- Gives an emergency stop button a firm, flat place on the curved flank of an outdoor robot's body.
- Body: formed plastic, 3 mm thick, curved both ways, with a 46 mm round hole. Datum: on the hole's axis, 1.5 mm under the outer surface, z outwards.
- Button: 22 mm type to IEC 60947-5-1. It needs a 22.3 mm hole with a 3.2 mm notch, 24.1 mm over both, in a panel 1 to 6 mm thick. Its collar is 30 mm across, and its nut behind the panel is 27 mm across flats and 6 mm high.
- The button must not turn, and must be found at a glance.
- Load: a hard slap, taken as 250 N inwards.
- Rain and sun. 60 a year.

A slap must go into the body without straining a joint. So a 64 mm flange lies on the outside and spreads it: 250 N over the ring between 46 and 64 mm is 250 / 1,555 = 0.16 MPa. The flange's back is shaped to the body's curve with 0.1 mm for glue, while its face is flat, 6 mm out from the datum, which is 4.5 mm proud of the body at the hole's axis.

Behind it a 45.4 mm spigot enters the hole and centres the seat while the glue sets. The spigot is hollow, 40 mm inside, so the nut and a tubular spanner have room. That leaves a 4 mm panel at the front, inside the button's range, with the notch that stops it turning.

One curved back and one seat a robot call for printing in nylon powder; a mould would never pay. PA12 takes the blow without cracking. Yellow paint marks the stop and shields the nylon from the sun, and a 1.5 mm chamfer takes the sharp edge off the rim.

CAD program (FreeCAD, mm):

```python
"""Stop seat."""

import math
import FreeCAD as App
import Part
from FreeCAD import Vector

BOND = 0.2
SEAT_D, SEAT_HOLE, SEAT_FACE, SEAT_PANEL_T = 64, 46, 6, 4  # of the seats that carry 22 mm devices on a curved shell
TORSO_SECTION = (2.7, 0, 0.045)  # fullness, widest line, and the draft with which both halves lean in from it
TORSO = tuple((*row, *TORSO_SECTION) for row in ((-20, 258, -309, 350), (0, 252, -303, 344), (95, 222, -276, 313), (195, 202, -257, 282), (345, 183, -238, 231), (490, 170, -224, 182), (510, 168, -222, 175)))
PANEL_HOLE, PANEL_NOTCH = 22.3, (3.2, 24.1)  # IEC 60947-5-1, for 22 mm devices in panels of 1 to 6: the hole; its notch, and the height over both
STOP_SEAT_AT, STOP_SEAT_TURN, STOP_SEAT_LEAN = (189, -60, 245), 8, 8  # on the chest shell's left flank, within reach from the trailing end and from the side


def blend(rows):
    """A function from 0..1 to a row, on curves that pass through the given rows without overshoot; and the length of those curves."""
    steps = [math.hypot(b[0] - a[0], max(abs(v - u) for u, v in zip(a[1:4], b[1:4]))) for a, b in zip(rows, rows[1:])]
    rates = [[(v - u) / h for u, v in zip(a, b)] for a, b, h in zip(rows, rows[1:], steps)]
    slopes = [rates[0], *([2 * p * q / (p + q) if p * q > 0 else 0 for p, q in zip(a, b)] for a, b in zip(rates, rates[1:])), rates[-1]]
    run = [0]
    for h in steps:
        run.append(run[-1] + h)

    def row(share):
        k = min(max(sum(r <= share * run[-1] for r in run) - 1, 0), len(steps) - 1)
        t, h = (share * run[-1] - run[k]) / steps[k], steps[k]
        return [(1 + 2 * t) * (1 - t) ** 2 * a + t * (1 - t) ** 2 * h * p + t * t * (3 - 2 * t) * b + t * t * (t - 1) * h * q
                for a, b, p, q in zip(rows[k], rows[k + 1], slopes[k], slopes[k + 1])]
    return row, run[-1]


def on_row(row, angle):
    """The point of a row's outline at an angle from +y."""
    z, half, y0, y1, n, mid, *lean = row
    c, s = math.cos(angle), math.sin(angle)
    r = (abs(c) ** n + abs(s) ** n) ** (-1 / n)
    y = (y1 - mid if c > 0 else mid - y0) * r * c
    return Vector((half - sum(lean) * abs(y)) * r * s, mid + y, z)


def skin(rows, inset=0):
    """The solid lofted through the rows, with its surface moved in by inset."""
    row, length = blend(rows)
    count, round_it, step, wires = max(round(length / 16), 14), 40, 0.001, []
    for i in range(count + 1):
        below, here, above = (row(i / count + k * step) for k in (-1, 0, 1))
        points = []
        for angle in (2 * math.pi * j / round_it for j in range(round_it)):
            inward = (on_row(here, angle + step) - on_row(here, angle - step)).cross(on_row(above, angle) - on_row(below, angle))
            inward.normalize()
            points.append(on_row(here, angle) + inward * inset)
        if i in (0, count):
            level = round(sum(p.z for p in points) / round_it, 1)
            points = [Vector(p.x, p.y, level) for p in points]
        curve = Part.BSplineCurve()
        curve.interpolate(Points=points, PeriodicFlag=True, Parameters=[float(j) for j in range(round_it + 1)])
        wires.append(Part.Wire([curve.toShape()]))
    return Part.makeLoft(wires, True, False, False, 8)


def panel_holes():
    """Holes for 22 mm devices, with the notch that keeps them from turning."""
    hole = Part.makeCylinder(PANEL_HOLE / 2, SEAT_FACE)
    notch = Part.makeBox(PANEL_NOTCH[0], PANEL_NOTCH[1] - PANEL_HOLE / 2, SEAT_FACE, Vector(-PANEL_NOTCH[0] / 2, 0, 0))
    return hole.fuse(notch).removeSplitter()


STOP_SEAT = App.Placement(
    Vector(*STOP_SEAT_AT),
    App.Rotation(Vector(0, 0, 1), 90 - STOP_SEAT_TURN) * App.Rotation(Vector(1, 0, 0), 90 - STOP_SEAT_LEAN),
)
shell = skin(TORSO, -BOND / 2)
shell.Placement = STOP_SEAT.inverse()

p = Part.makeCylinder(SEAT_D / 2, 14, Vector(0, 0, SEAT_FACE - 14))
p = p.makeChamfer(1.5, [e for e in p.Edges if e.CenterOfMass.z > SEAT_FACE - 0.01])
p = p.cut(shell)
p = p.fuse(Part.makeCylinder((SEAT_HOLE - 0.6) / 2, SEAT_FACE - 1 + 6, Vector(0, 0, -6))).removeSplitter()
p = p.cut(Part.makeCylinder((SEAT_HOLE - 6) / 2, 10, Vector(0, 0, SEAT_FACE - SEAT_PANEL_T - 10)))
p = p.cut(panel_holes())

result = p.removeSplitter()
Part.show(result)
```
